Behind an unmanned helicopter's gearbox, the only room left for reserve fuel is crossed by the turning tail drive.

- At least 3.2 litres of petrol, of which 2 litres must stay below the level sender as a reserve.
- Datum: the top of the two cross members that carry the tank, 55 mm ahead of and behind its centre.
- The drive's axis runs fore and aft through the middle, 80 mm above the datum. Its coupling is 40 mm across; keep 12 mm clear all round. Three thin cables run below it.
- Room: 172 mm long, 208 mm wide between the side frames, 172 mm high. A neck 40 mm ahead of centre may rise 30 mm more.
- A stopper expands in a 24 mm hole. Weighted pickups, 12 mm across and 22 mm long, must pass through it and reach all the fuel.
- Strapped down, shaken by the engine. Ten a year.

Two small tanks, one each side of the shaft, would need two necks and two senders. One saddle-shaped tank does with one of each, so the body straddles the drive with a tunnel open at the bottom, and drops on from above.

The tunnel is 118 mm high, and widens from 72 mm at the roof to 80 mm at the foot. That leaves 17 mm beside the coupling and 18 mm above it. Outside, the tank measures 168 × 204 × 168 mm and holds 3.6 litres. The legs are on average 58 mm wide inside, and together hold 2 × 58 × 118 × 162 mm³ = 2.2 litres below the tunnel's roof. That is the reserve, and a pickup lies in each leg.

It is HDPE, rotationally moulded: no core could be drawn from such a shape, and this process needs none. But a ridge in the mould forms the tunnel, and the tank shrinks onto it as it cools: with parallel sides it would stick. So each side of the tunnel leans outward by 2 degrees toward the foot. The wall is 3 mm, with corners of 14 to 16 mm for an even thickness. The hollow neck has the 24 mm hole cut in its top.

The part in FreeCAD (millimetres):

```python
"""Rear fuel tank."""

import math

import FreeCAD as App
import Part
from FreeCAD import Vector

REAR_TANK = (168, 204, 168)
TANK_WALL, TANK_R, TUNNEL_W, TUNNEL_H, NECK_D, NECK_H, NECK_X, NECK_BORE = 3, 14, 72, 118, 44, 12, -40, 24
TUNNEL_FOOT = 80  # wider than the roof: a draft of 2 degrees a side frees the tank from the mould's ridge


def rounded_face(points, radii):
    """A face with straight sides and a round of its own radius at each corner."""
    arcs = []
    for i, (p, r) in enumerate(zip(points, radii)):
        a = (points[i - 1] - p).normalize()
        b = (points[(i + 1) % len(points)] - p).normalize()
        half = a.getAngle(b) / 2
        middle = (a + b).normalize()
        reach = r / math.tan(half)
        arcs.append((p + a * reach, p + middle * (r / math.sin(half) - r), p + b * reach))
    edges = []
    for i, (start, mid, end) in enumerate(arcs):
        edges.append(Part.Arc(start, mid, end).toShape())
        edges.append(Part.LineSegment(end, arcs[(i + 1) % len(arcs)][0]).toShape())
    return Part.Face(Part.Wire(edges))


def tank_form(size, tunnel, inset=0):
    length, width, height = size
    w, top, gap, foot, roof = width / 2 - inset, height - inset, TUNNEL_W / 2 + inset, TUNNEL_FOOT / 2 + inset, TUNNEL_H + inset
    end = length / 2 - inset
    arch = [(-foot, inset), (-gap, roof), (gap, roof), (foot, inset)] if tunnel else []
    corners = [(-w, inset), *arch, (w, inset), (w, top), (-w, top)]
    radii = [TANK_R + inset if abs(z - roof) < 1 else TANK_R + 2 - inset for y, z in corners]
    section = rounded_face([Vector(-end, y, z) for y, z in corners], radii)
    form = section.extrude(Vector(2 * end, 0, 0))
    form = form.makeFillet(TANK_R - inset, [e for e in form.Edges if abs(e.CenterOfMass.x) > end - 0.01])

    boss = Part.makeCylinder(NECK_D / 2 - inset, NECK_H, Vector(NECK_X, 0, top))
    form = form.fuse(boss).removeSplitter()

    def neck(z):
        return [e for e in form.Edges
                if isinstance(e.Curve, Part.Circle) and (e.Curve.Center - Vector(NECK_X, 0, z)).Length < 0.1]

    form = form.makeFillet(6 - inset, neck(top + NECK_H))
    form = form.makeFillet(3 + inset, neck(top))
    return form


size = REAR_TANK
tunnel = True

shell = tank_form(size, tunnel)
shell = shell.cut(tank_form(size, tunnel, TANK_WALL))
shell = shell.cut(Part.makeCylinder(NECK_BORE / 2, NECK_H, Vector(NECK_X, 0, size[2])))

result = shell
Part.show(result)
```
